We need the cross-member of a gantry robot, 300 a year. Its supports are 800 mm apart and its end plates 860 mm apart. Heights count from the face bolted to the supports. That face stands upright, and the rail faces forward.

- Guide rail: 15 mm wide, 840 mm long, M3 every 40 mm, base at 27 mm.
- Carriage: 46 mm wide from 30 to 51 mm, then a 24 mm neck out through the top.
- Belt: 20 mm wide, back at 60.4 mm; it returns with its back at 7.6 mm.
- End plates: 55 mm wide, four M4 screws at ±17.2 mm, heights 14 and 55.5 mm.
- Supports: M5 nuts, 8 mm wide and 4 mm thick, in two rows 38 mm apart.
- Cable parts: M4 square nuts along both sides at 23 mm.
- Grease access: mid-length, at 40 mm, shut by a push-in rubber plug for an 8 mm hole.

An 87 N load travels along it, about 100 mm ahead of the rail. Parts 5 mm across must not fall in.

Everything here runs lengthwise, so an extrusion in 6063-T6 gives nut slots, screw ports and belt cavity in one pass. The carriage's 46 mm, 1.5 mm of air each side and 3 mm walls make 55 mm. A height of 62 mm puts the belt just below the top face.

The top slot is 25 mm: 0.5 mm beside the neck and 2.5 mm beside the belt. The return run has its own closed cavity, which also stiffens the section against the overhung load's twist.

In bending, the side walls alone give about 2 × 3 × 62 × 26² = 250,000 mm⁴, so 87 N at mid-span sags it about 0.05 mm.

An extruded face is not true enough for a rail. The seat is therefore milled, 15.1 mm wide and 2 mm deep, over a rib that gives 21 M3 threads 7 mm of depth. An 8 mm hole in one side wall admits the grease gun; its plug keeps 5 mm parts out.

The model, in CadQuery:

```python
"""Beam profile. X runs along it from mid-length; the bolted face is at Z = 5, so Z is the brief's height plus 5 mm."""

import cadquery as cq

PITCH = {3: 0.5, 4: 0.7, 5: 0.8, 6: 1.0}
COUNTERBORE = {3: 6.0, 4: 8.0, 5: 9.5}
EDGE_R = 1.0
WIDTH = 55.0
PROFILE_BOTTOM, PROFILE_TOP = 5.0, 67.0
WALL = 3.0
BELT_SLOT = 25.0  # passes the belt and the carriage's neck
LIP_BOTTOM, LIP_OUT = 56.8, 21.0  # bulb under each lip, round its screw port
WEB_TOP, WEB_BOTTOM = 34.0, 30.5
SEAT_Z, SEAT_W = 32.0, 15.1  # seat of the 15 mm rail
RIB_W, RIB_BOTTOM = 19.0, 25.0
RETURN_W, CAVITY_W, CAVITY_STEP = 25.6, 38.4, 22.7  # closed cavity for the return run
PORT_Y, PORT_Z, PORT_SLIT, PORT_DEPTH = 17.2, (19.0, 60.5), 1.9, 11.0  # M4 screw ports
SIDE_SLOT_Z, SIDE_MOUTH, SIDE_LIP, SIDE_ROOM, SIDE_DEPTH = 28.0, 4.4, 1.8, 7.4, 6.6  # takes square nuts M4, 7 x 7 x 3.2
FOOT_SLOT_Y, FOOT_MOUTH, FOOT_LIP, FOOT_ROOM, FOOT_DEPTH = 19.0, 5.4, 2.0, 8.4, 9.0  # takes DIN 557 M5 nuts
TOE_Z, TOE_W, TOE_DEPTH = 13.0, 3.5, 2.2  # groove for toe clamps
DIE_R = 0.4
GREASE_D = 8.0
GREASE_Z = 45.0
HOUSING_H = 72.0
RAIL_H = 10.0
RAIL_PITCH = 40.0
RAIL_SPARE = {"C": 110.0, "H": 200.0}  # rail length beyond the carriage's travel, by guide size
BEAM_L = 860.0
X_STROKE = 640.0


def both_sides(half):
    """A whole outline from its right half."""
    return half + [(-x, y) for x, y in reversed(half)]


def core(size):
    return round(size - PITCH[size], 1)


PORTS = [(side * PORT_Y, z) for z in PORT_Z for side in (-1, 1)]


def rail_length(stroke, size):
    return stroke + RAIL_SPARE[size]


def rail_holes(stroke, size):
    count = int((rail_length(stroke, size) - 2 * COUNTERBORE[3]) // RAIL_PITCH) + 1
    return [RAIL_PITCH * (k - (count - 1) / 2) for k in range(count)]


def pair(y, z):
    """A point of the section and its mirror image."""
    return [(-y, z), (y, z)]


def is_corner(edge):
    """True for the four outer corners of the extrusion."""
    c = edge.Center()
    return abs(c.y) > WIDTH / 2 - 0.01 and (c.z < PROFILE_BOTTOM + 0.01 or c.z > PROFILE_TOP - 0.01)


def profile(length):
    """The extrusion."""
    half, inner = WIDTH / 2, WIDTH / 2 - WALL
    channel = [(inner, WEB_TOP), (inner, PROFILE_TOP - WALL), (LIP_OUT, PROFILE_TOP - WALL), (LIP_OUT, LIP_BOTTOM), (BELT_SLOT / 2, LIP_BOTTOM), (BELT_SLOT / 2, HOUSING_H)]
    cavity = [(RETURN_W / 2, PROFILE_BOTTOM + WALL), (RETURN_W / 2, CAVITY_STEP), (CAVITY_W / 2, CAVITY_STEP), (CAVITY_W / 2, WEB_BOTTOM), (RIB_W / 2, WEB_BOTTOM), (RIB_W / 2, RIB_BOTTOM)]
    body = (
        cq.Workplane("YZ", origin=(-length / 2, 0, 0))
        .moveTo(0, (PROFILE_BOTTOM + PROFILE_TOP) / 2)
        .rect(WIDTH, PROFILE_TOP - PROFILE_BOTTOM)
        .extrude(length)
    )
    for outline in (channel, cavity):
        body = body.polyline(both_sides(outline)).close().cutBlind(length)
    body = (
        body
        .pushPoints(pair(FOOT_SLOT_Y, PROFILE_BOTTOM))
        .rect(FOOT_MOUTH, 2 * FOOT_LIP)
        .cutBlind(length)
        .pushPoints(pair(FOOT_SLOT_Y, PROFILE_BOTTOM + (FOOT_LIP + FOOT_DEPTH) / 2))
        .rect(FOOT_ROOM, FOOT_DEPTH - FOOT_LIP)
        .cutBlind(length)
        .pushPoints(pair(half, SIDE_SLOT_Z))
        .rect(2 * SIDE_DEPTH, SIDE_MOUTH)
        .cutBlind(length)
        .pushPoints(pair(half - (SIDE_LIP + SIDE_DEPTH) / 2, SIDE_SLOT_Z))
        .rect(SIDE_DEPTH - SIDE_LIP, SIDE_ROOM)
        .cutBlind(length)
        .pushPoints(pair(half, TOE_Z))
        .rect(2 * TOE_DEPTH, TOE_W)
        .cutBlind(length)
    )
    body = body.edges("|X").filter(lambda e: not is_corner(e)).fillet(DIE_R)
    body = body.edges("|X").filter(is_corner).fillet(EDGE_R)
    body = (
        body
        .moveTo(0, SEAT_Z + RAIL_H / 2)
        .rect(SEAT_W, RAIL_H)
        .cutBlind(length)
        .pushPoints(PORTS)
        .circle(core(4) / 2)
        .cutBlind(length)
    )
    for z, opens_to in zip(PORT_Z, (CAVITY_STEP + 1, LIP_BOTTOM - 1)):
        body = body.pushPoints(pair(PORT_Y, (z + opens_to) / 2)).rect(PORT_SLIT, abs(opens_to - z)).cutBlind(length)
    return body


length = BEAM_L
stroke = X_STROKE
size = "H"

part = profile(length)

for side in (-1, 1):
    part = part.cut(
        cq.Workplane("YZ", origin=(side * length / 2, 0, 0))
        .pushPoints(PORTS)
        .circle(4 / 2)
        .extrude(-side * PORT_DEPTH)
    )

part = part.cut(
    cq.Workplane("XY", origin=(0, 0, SEAT_Z))
    .pushPoints([(x, 0) for x in rail_holes(stroke, size)])
    .circle(3 / 2)
    .extrude(-(SEAT_Z - RIB_BOTTOM))
)

grease_hole = cq.Workplane("XZ", origin=(0, -WIDTH / 2, GREASE_Z)).circle(GREASE_D / 2).extrude(-WALL)

result = part.cut(grease_hole)
```
